Stop the air leaking between a robot vacuum's fan and the duct that takes its exhaust away.

The fan's outlet is a rectangle 19 mm wide and 14.5 mm high. The flat rim round it is only 1.5 mm wide at the sides and top, and 4 mm below. Facing it is the duct's flat wall with an opening of the same size, its corners rounded to 1 mm. The gap between them is 2.2 mm in the middle; the duct's wall leans by 0.6°, so it varies by about 0.1 mm either way.

The fan hangs on rubber mounts and shakes a little at 35,000 rpm; the seal must not pass that on. In assembly the duct comes down from above, sliding along the fan's rim, with your part already on one of the two. The air is filtered and warm. 300,000 robots a year, one seal in each.

A soft, compressible frame is needed, because the fan moves and the gap isn't even. Foam cut on a steel-rule die does this for very little, and a flat ring is all the shape it needs.

It is 3 mm thick in a gap of 2.2 mm, so it is squeezed by about a quarter. That leaves enough to follow the lean of the wall and the fan's shaking, while the push on the rubber mounted fan stays low.

The opening matches the outlet, 19 x 14.5 mm, so no edge stands in the stream. The frame is 3.2 mm wide all round, 25.4 x 20.9 mm outside. The fan's rim offers only 1.5 mm at the sides and top, and the other 1.7 mm hangs over its outer edge. That makes the frame easier to handle and glue, but it doesn't allow for misplacement: a frame that sits 1 mm off has only 0.5 mm left on the rim at one side, and at 1.5 mm it leaks. So it must be glued on within 0.5 mm of the duct's opening, which leaves less than 1 mm for the fan's own misplacement and movement: at the full 1 mm nothing is left on the rim. Whether the fan stays within that should be measured in the first builds.

I glue it to the duct, where it has a flat wall behind it. The sliding during assembly shears the foam, so the adhesive should be checked in the first builds.

The part in build123d (millimetres):

```python
"""Exhaust seal."""

from build123d import *

DRAFT = 0.6
FAN_OUTLET = (134.5, 153.5, 38, 52.5)


def upward(shape):
    return [face if face.normal_at().Z > 0 else -face for face in shape.faces()]


def poly(points, r=0):
    clockwise = sum((b[0] - a[0]) * (b[1] + a[1]) for a, b in zip(points, [*points[1:], points[0]])) > 0
    with BuildSketch() as sketch:
        Polygon(*(points[::-1] if clockwise else points), align=None)
        if r:
            fillet(sketch.vertices(), r)
    return Sketch(upward(sketch.sketch))


def rect(x0, x1, y0, y1, r=0):
    return poly([(x0, y0), (x1, y0), (x1, y1), (x0, y1)], r)


ADD = Mode.ADD
LOOSE = Mode.PRIVATE


def pad(sketch, z0, z1, draft=DRAFT, mode=ADD, plane=Plane.XY):
    """Extrudes a sketch from z0, where it has its size, to z1, narrowing by the draft."""
    body = extrude(upward(sketch), abs(z1 - z0), dir=(0, 0, 1), taper=draft, mode=LOOSE)
    body = plane.location * Pos(0, 0, z0) * (body if z1 > z0 else body.mirror(Plane.XY))
    if mode != LOOSE:
        add(body, mode=mode)
    return body


def plate(sketch, z0, z1, mode=ADD, plane=Plane.XY):
    return pad(sketch, z0, z1, 0, mode, plane)


EXHAUST_SEAL, EXHAUST_SEAL_THICK = tuple(v + way * 3.2 for v, way in zip(FAN_OUTLET, (-1, 1, -1, 1))), 3  # in a gap of 2.2

with BuildPart() as seal:
    plate(rect(*EXHAUST_SEAL, 2) - rect(*FAN_OUTLET, 1), 0, EXHAUST_SEAL_THICK)

result = seal.part
```
